Design the eye that joins a spring-loaded pull rod to a crank pin in the tap changer's drive.

Datum is the crank pin's axis at the eye's mid-height. The pin is 12 mm and runs in a bought wrapped bush, 12 × 14 × 15, that presses into your part. The rod's shoulder stops 25 from the pin's axis, and its M10 end goes on for another 13. Pull is 760 N at rest and 1,990 N at dead centre, always in tension. The rod swings 7° each way while the crank makes full turns, and the eye passes over the end of the crank's shaft, which lies 11 below mid-height. Everything runs in oil. 300 a year.

The load is a straight pull with a small swing, so a plain block with an eye at one end and a thread in the other will do. I mill it from C45; 300 a year doesn't pay for a forging die.

It is 16 thick, enough to hold the 15 mm bush over its full length, and it clears the shaft's end by 3. At 24 wide it leaves 5 of metal each side of the 14 mm bore. The pull at dead centre gives 1,990 / (2 × 5 × 16) = 12 MPa there, and 11 MPa in the bush.

The end round the pin is rounded by 11. The other face is flat at 25 from the pin, so the rod's shoulder can be tightened hard against it and the thread doesn't work loose under the changing load. The M10 thread is 15.5 deep for the rod's 13. Its core hole runs on into the eye.

CAD program (FreeCAD, mm):

```python
"""Rod head."""

import FreeCAD as App
import Part
from FreeCAD import Vector

TAP_DRILL = {4: 3.3, 5: 4.2, 6: 5, 8: 6.8, 10: 8.5, 12: 10.2}
BUSH_12 = (12, 14, 15)
ROD_HEAD_L, ROD_HEAD_W, ROD_HEAD_T, ROD_STUD = 25, 24, 16, (10, 13)


def hole(diameter, depth):
    return Part.makeCylinder(diameter / 2, depth, Vector(ROD_HEAD_L, 0, 0), Vector(-1, 0, 0))


half, (d, length) = ROD_HEAD_W / 2, ROD_STUD
p = Part.makeBox(half + ROD_HEAD_L, ROD_HEAD_W, ROD_HEAD_T, Vector(-half, -half, -ROD_HEAD_T / 2))
corners = [e for e in p.Edges if abs(e.CenterOfMass.x + half) < 0.01 and abs(e.CenterOfMass.z) < 0.01]
p = p.makeFillet(half - 1, corners)
p = p.cut(Part.makeCylinder(BUSH_12[1] / 2, ROD_HEAD_T + 2, Vector(0, 0, -ROD_HEAD_T / 2 - 1)))
p = p.cut(hole(d, length + 2.5))
p = p.cut(hole(TAP_DRILL[d], ROD_HEAD_L - 3))

result = p
Part.show(result)
```
